What people see of a toy buggy's front wheel is this outer disc, which should look like a bright metal rim. It closes a black inner rim and carries the outer half of a 17 mm wide tyre, whose bore has a radius of 23.9 mm and whose 3 mm bead round the middle has three gaps 3 mm wide. From the wheel's middle plane, outward positive, the inner rim offers a flat web at -1.5 mm, 2.5 mm thick, with three 2.8 mm holes on a radius of 11 mm; in line with the holes, three keys of its own fill the inner half of the bead's gaps, up to the middle plane; its hub, 7.6 mm across, stands up to +0.35 mm and has a moulding gate on its end. The wheel takes up to 27 N upward, and the disc must never come off in a child's hands. Two go into each car, 200,000 a year.

I mould it in ABS, spray it silver with the pegs masked, and cement three 2.6 mm pegs into the inner rim. The 0.2 mm of play takes up the difference in pitch between two mouldings.

The face is dished 6 mm deep. A heavy lip behind a shiny face would sink, so web and cone share a 2 mm wall, and a groove with a round end cores the lip from behind. That makes the lip 3.6 mm wide. From it hangs a thinner drum, about 1.5 mm, with a radius of 24.4 mm: it stretches the tyre by 2 % and traps the bead with its end. Three keys sit in the bead's gaps.

A shallow recess in the back leaves 0.65 mm over the hub for the stub of its gate. Six windows, six holes and six studs make the face look like a real rim. The peg bosses may still leave slight sink marks in the web.

The part in CadQuery (millimetres):

```python
"""Front disc."""

from math import atan, cos, radians, tan
import cadquery as cq

DRAFT = 1
RIM_R = 24.4
RIM_WALL = 2
LIP, LIP_BREAK = 3.6, 0.6  # the silver lip is a little wide, to leave room for the groove behind it
CORING = 1  # across the round end of that groove
LEAD = 0.4
BEAD_W = 3
PEGS, KEY_W = 3, 3  # as many keys as pegs: they stand in gaps of the bead and line the pegs up
SPOKES = 6
PEG_D, PEG_L = 2.6, 3
GATE_ROOM = 0.5  # a recess in the disc's back clears the gate's vestige on the front rim's hub
HUB_D = 8
BREAK = 0.3
FRONT_W = 17
FRONT_DISH = 6
FRONT_WEB_R = 19
FRONT_PEG_R = 11
SPOKE_Z = -BEAD_W / 2
FRONT_WINDOW = [(8.3, 2.5), (14.5, 4.9), (17.6, 3)]
STUD_R, EYE_R, EYE_D = 6, 15.8, 3.4
RECESS_R, RECESS_L, RECESS_DEPTH = RIM_R - LIP - 0.2, 9, 1.5


def both_sides(points):
    """An outline from its half on the side of +y."""
    return [(x, -y) for x, y in points if y] + [(x, y) for x, y in points if y][::-1]


def turned(points):
    """A section of (radius, height) points, revolved about z."""
    return cq.Workplane("XZ").polyline(points).close().revolve(360, (0, 0, 0), (0, 1, 0))


def drum(width):
    """The outside of a drum, as (radius, height) from the wheel's flank to the tyre's bead."""
    waist = RIM_R - (width - BEAD_W) / 2 * tan(radians(DRAFT))
    return [(RIM_R, width / 2), (waist, BEAD_W / 2 + 3 * LEAD), (waist - LEAD, BEAD_W / 2)]


def tyre_keys(radius):
    """Teeth on the end of a drum, which reach to the middle of the wheel."""
    return (
        cq.Workplane()
        .polarArray(radius, 0, 360, PEGS)
        .box(1.15, KEY_W, BEAD_W / 2 + 3 * LEAD, centered=(True, True, False))
    )


def pegs(radius, z, angle):
    """Pegs with a lead-in, which hang from z."""
    return (
        cq.Workplane(origin=(0, 0, z))
        .polarArray(radius, angle, 360, PEGS)
        .circle(PEG_D / 2)
        .extrude(-PEG_L)
        .faces("<Z")
        .edges()
        .chamfer(BREAK)
    )


def cones(r1, r2, height, radius, z, count):
    """A ring of cones, which stand on z."""
    cone = cq.Solid.makeCone(r1, r2, height)
    return (
        cq.Workplane(origin=(0, 0, z))
        .polarArray(radius, 0, 360, count)
        .eachpoint(lambda loc: cone.moved(loc), True)
    )


def dish(width, depth, web_r):
    """A wheel's silver face: a cone as thick as the web rises to the lip, and from that hangs the thinner drum that carries the tyre."""
    top, web, cone_r = width / 2, width / 2 - depth, RIM_R - LIP - LIP_BREAK
    lean = atan((cone_r - web_r) / (depth - LIP_BREAK))
    groove_z = top - RIM_WALL - CORING / 2
    groove_r = web_r + (groove_z - web) * tan(lean) + (RIM_WALL + CORING / 2) / cos(lean)
    face = turned([
        (0, web),
        (web_r, web),
        (cone_r, top - LIP_BREAK),
        (RIM_R - LIP, top),
        *drum(width),
        (groove_r, BEAD_W / 2),
        (groove_r, web - RIM_WALL),
        (0, web - RIM_WALL),
    ])
    # a groove between cone and drum cores the lip down to the wall
    groove = (
        cq.Workplane("XZ", origin=(groove_r, 0, groove_z))
        .polyline([(0, 0), (-top * tan(lean), -top), (top * tan(radians(DRAFT)), -top)])
        .close()
        .offset2D(CORING / 2)
        .revolve(360, (-groove_r, 0, 0), (-groove_r, 1, 0))
    )
    return face.union(tyre_keys(RIM_R - RIM_WALL / 2)).cut(groove)


web = FRONT_W / 2 - FRONT_DISH
outline = both_sides(FRONT_WINDOW)
window = cq.Sketch().polygon(outline + outline[:1]).vertices().fillet(1.2)
opening = cq.Workplane().placeSketch(window).extrude(web).val()
windows = (
    cq.Workplane()
    .polarArray(0, 180 / SPOKES, 360, SPOKES)
    .eachpoint(lambda loc: opening.moved(loc), True)
)
eyes = cq.Workplane().polarArray(EYE_R, 0, 360, SPOKES).circle(EYE_D / 2).extrude(web)

recess_plane = cq.Workplane(origin=(0, 0, FRONT_W / 2 - RECESS_DEPTH))
recesses = (
    recess_plane.polarArray(RECESS_R, 180 / SPOKES, 360, SPOKES)
    .rect(LIP, RECESS_L)
    .extrude(RECESS_DEPTH)
    .intersect(
        cq.Workplane(origin=(0, 0, FRONT_W / 2 - RECESS_DEPTH))
        .circle(RECESS_R)
        .extrude(RECESS_DEPTH)
    )
)

disc = (
    dish(FRONT_W, FRONT_DISH, FRONT_WEB_R)
    .cut(windows)
    .cut(eyes)
    .union(cones(1.3, 1, 0.9, STUD_R, web, SPOKES))
    .union(cones(3.2, 2.4, 1, 0, web, 1))
    .cut(recesses)
    .cut(cones(HUB_D / 2 + GATE_ROOM, HUB_D / 2, GATE_ROOM, 0, web - RIM_WALL, 1))
    .union(cones(PEG_D / 2 + 0.4, PEG_D / 2 + 0.5, web - RIM_WALL - SPOKE_Z, FRONT_PEG_R, SPOKE_Z, PEGS))
    .union(pegs(FRONT_PEG_R, SPOKE_Z, 0))
)

result = disc
```
